A drone's battery lies in a bay on top of its plastic tank and needs a firm base to be strapped to. y runs rearward and x sideways from the drone's vertical centre line, which lies about 48 mm ahead of the tank's middle.
- Pack: up to 235 x 172 mm, 64 N, pressing with up to 2.5 times its weight. Straps up to 30 mm wide.
- Bay floor: flat, 200 mm wide, with a wall at y = 122 and open to the front, where it ends near y = -155. Two channels, 24 mm wide and 4 mm deep, run lengthwise at x = ±74 for the straps.
- M4 threads in the floor at x = ±21, y = 114 and y = -134. Low keepers that stop the pack's ends are screwed down there too.
- The tank's shrinkage moves the front threads by up to 2.8 mm lengthwise.
- Wet and exposed to chemicals. Height is scarce. Yearly: 2,000.

The floor supports the pack; the plate has to anchor straps and take up little height. A flat 1.5 mm sheet of 5052-H32 does that. It is laser-cut and anodised, and stands up well to wet.

It is 190 mm wide and ends 2 mm before the rear wall. In front only a 64 mm tongue goes on, to reach the screws of the front keeper.

Straps pass through slots 36 mm long, in pairs over each channel, and loop under the 7 mm web between them. Three pairs a side let the operator place them to suit the pack. All edges but the screw holes are chamfered 0.3 mm, so they don't cut the straps.

The rear screws have round 5.5 mm holes and locate the plate. The front ones have slots 9 mm long. Together they allow 3.25 mm either way, more than the shrinkage needs. Twenty-two slanted slots in the middle save about 19 g.

The part in build123d (millimetres):

```python
"""Battery plate. The pack lies flat on it, between two keepers whose screws hold the plate."""

from build123d import *

M4_FLOAT = 5.5
EDGE_BREAK = 0.3  # chamfer on the cut edges that hands, straps and leads meet
STRAP_X = 74
TRAY_W, TRAY_Y, TRAY_T, TRAY_TONGUE, KEEPER_YS = 190, (-124, 120), 1.5, (64, 16), (-134, 114)
TRAY_SLOT = 9  # length of the two slots under the front keeper
LOOP_SCREWS = 42


def polygon(points, plane=Plane.XY, radius=0):
    with BuildSketch(plane) as sketch:
        Polygon(*points, align=None)
        if radius:
            fillet(sketch.vertices(), radius)
    return sketch.sketch


(front, back), (width, length) = TRAY_Y, TRAY_TONGUE
half = [(width / 2, front - length), (width / 2 + length, front), (TRAY_W / 2, front), (TRAY_W / 2, back)]
with BuildPart() as plate:
    with BuildSketch():
        add(polygon(half + [(-x, y) for x, y in half[::-1]], radius=6))
        for s in (-1, 1):
            with Locations(*[(s * 33, 15 * k - 70) for k in range(11)]):  # herringbone vents
                SlotOverall(44, 5, rotation=s * 35, mode=Mode.SUBTRACT)
            with Locations((s * STRAP_X, (front + back) / 2)):  # slots for the battery's straps
                with GridLocations(11, 78, 2, 3):
                    SlotOverall(36, 4, rotation=90, mode=Mode.SUBTRACT)
    extrude(amount=TRAY_T)
    chamfer(plate.faces().filter_by(Plane.XY).edges(), EDGE_BREAK)
    with BuildSketch():  # the rear screws locate the plate; the front ones follow the tank's length in slots
        with GridLocations(LOOP_SCREWS, 1, 2, 1):
            with Locations((0, KEEPER_YS[1])):
                Circle(M4_FLOAT / 2)
            with Locations((0, KEEPER_YS[0])):
                SlotOverall(TRAY_SLOT, M4_FLOAT, rotation=90)
    extrude(amount=TRAY_T, mode=Mode.SUBTRACT)

result = plate.part
```
